The plasma must not start unless the chamber door is shut. An inductive sensor in the cabinet's front checks this, and it needs a target on the door.

The datum is the rear edge of the door's top, where it meets the door's inner face. The top is flat and 30 mm deep, with a 2 mm bevel at the front. The sensor is an M12 type, not flush, with a rated range of 4 mm on steel. It looks straight forward, its axis 15 mm above the door's top and its tip 1 mm behind the plane of the inner face once the chamber is pumped down.

A door that is only latched stands 1.2 mm further forward, and must still be seen. It swings forward, away from the sensor. The target carries no load beyond a knock from a hand, in a normal workshop indoors. The door is aluminium. Make 60 a year.

With the door only latched, the gap is 1 + 1.2 = 2.2 mm. That decides the material: steel gives the sensor its full 4 mm, while aluminium would cut it to 2 mm or less and the door would go unseen. So the flag is C45, milled from bar as an angle and blackened against rust.

Its upright stands flush with the door's inner face, which gives the 1 mm gap. It is 18 mm wide, 3 mm more on each side than the 12 mm target such a sensor is rated on, and its round top reaches 11 mm above the sensor's axis.

The foot is 36 x 26 mm and ends 2 mm short of the door's front bevel. Two countersunk M5 screws go in from above, 11 mm before the upright, so a key reaches them straight. Both legs are 5 mm thick, enough to sink the heads. Radii of 5.5 mm widen the upright's root where it meets the foot.

The model, in CadQuery:

```python
"""Sensor flag."""

import cadquery as cq

CLEAR = {3: 3.4, 4: 4.5, 5: 5.5, 6: 6.6, 8: 9, 12: 13}
SUNK_HEAD = 2.24  # across an ISO 10642 head, in diameters
FLAG_W, FLAG_H, FLAG_FOOT, FLAG_T = 18, 26, 36, 5
FLAG_L = 26
FLAG_SCREWS = [(x, -16) for x in (-10, 10)]
ROOT_R = 5.5  # inside corners at the upright's root

foot, half, neck = FLAG_FOOT / 2, FLAG_W / 2, FLAG_H - FLAG_W / 2

upright = (
    cq.Workplane("XZ")
    .moveTo(-foot, 0)
    .lineTo(foot, 0)
    .lineTo(foot, FLAG_T)
    .lineTo(half + ROOT_R, FLAG_T)
    .tangentArcPoint((half, FLAG_T + ROOT_R), relative=False)
    .lineTo(half, neck)
    .threePointArc((0, FLAG_H), (-half, neck))
    .lineTo(-half, FLAG_T + ROOT_R)
    .tangentArcPoint((-half - ROOT_R, FLAG_T), relative=False)
    .lineTo(-foot, FLAG_T)
    .close()
    .extrude(FLAG_T)
)

flag = (
    cq.Workplane("XY", origin=(0, -FLAG_L, 0))
    .box(FLAG_FOOT, FLAG_L, FLAG_T, centered=(True, False, False))
    .union(upright)
    .copyWorkplane(cq.Workplane("XY", origin=(0, 0, FLAG_T)))
    .pushPoints(FLAG_SCREWS)
    .cskHole(CLEAR[5], SUNK_HEAD * 5, 90)  # for ISO 10642 heads
)

result = flag
```
